At the tail of a warehouse robot, the main switch and the charging socket must sit in a recess, so that nothing they hit can break them off. Design that recess; 200 a year.

The robot's wall is 2 mm aluminium with an opening of 90 × 49 mm and 8 mm corner radii. The recess is fixed from behind. A lug on the wall begins 32 mm above the opening's centre; under it hang its nut, down to 30 mm, and later its screw, down to 28.2 mm, both at least 5 mm behind the wall. The block of the charging contacts, also behind the wall, begins 30 mm below the centre; to the sides there is room for 20 mm.

Both devices fit 22.3 mm panel holes, side by side, 43 mm apart and centred in the opening. In front of their panel they are up to 28 mm wide and 20 mm tall. Behind it each has a nut 26 mm across flats. People turn the switch and push plugs in daily, with gloves on. Indoors, wiped clean now and then.

At 200 a year a mould for this deep box isn't worth its price, so it is printed from PA12 powder, which needs no draft and is tough enough for daily plugging.

The devices stand 20 mm tall. With the floor 28 mm behind the wall's outer face, they stay 8 mm inside it. The inside matches the opening, 90 × 49 mm, so no ledge collects dirt. Side walls are 2 mm thick; the floor is 3 mm, because it takes the nuts and the push of the plugs.

A 7 mm radius runs round the floor for easy wiping. It leaves a flat 35 mm high, enough for heads of 28 mm.

A 2 mm flange lies against the wall from behind and is bonded there. It is 10 mm wide at the sides, but only 5 mm above and below: its top and bottom edges are then 29.5 mm from the centre. The top edge clears the lug by 2.5 mm and passes under its nut with 0.5 mm to spare; the bottom edge clears the contacts' block by 0.5 mm. The lug's screw ends 1.7 mm above the recess's side wall.

The model, in CadQuery:

```python
"""Service cup. The origin is the opening's centre on the wall's inner face; y points up and z out of the robot. The cup's depth counts from the wall's outer face."""

import cadquery as cq

shell_t = 2
cup_h = 49
cup_r = 8
cup_blend = 7
cup_wall = 2
cup_flange = 5
panel_cup_w = 90
button_pitch = 43
service_cup_depth = 28
panel_hole = 22.3  # IEC 60947-5-1 panel cut-out

w = panel_cup_w
depth = service_cup_depth

floor = shell_t - depth
body = (
    cq.Workplane("XY")
    .rect(w + 2 * cup_wall, cup_h + 2 * cup_wall)
    .extrude(floor - 3)
    .edges("|Z")
    .fillet(cup_r + cup_wall)
)
flange = (
    cq.Workplane("XY")
    .rect(w + 4 * cup_flange, cup_h + 2 * cup_flange)
    .extrude(-cup_wall)
    .edges("|Z")
    .fillet(cup_r)
)
pocket = (
    cq.Workplane("XY")
    .rect(w, cup_h)
    .extrude(floor)
    .edges("|Z")
    .fillet(cup_r)
    .faces("<Z")
    .edges()
    .fillet(cup_blend)
)
bores = (
    cq.Workplane("XY", origin=(0, 0, floor))
    .rarray(button_pitch, 1, 2, 1)
    .circle(panel_hole / 2)
    .extrude(-3)
)

result = body.union(flange).cut(pocket).cut(bores)
```
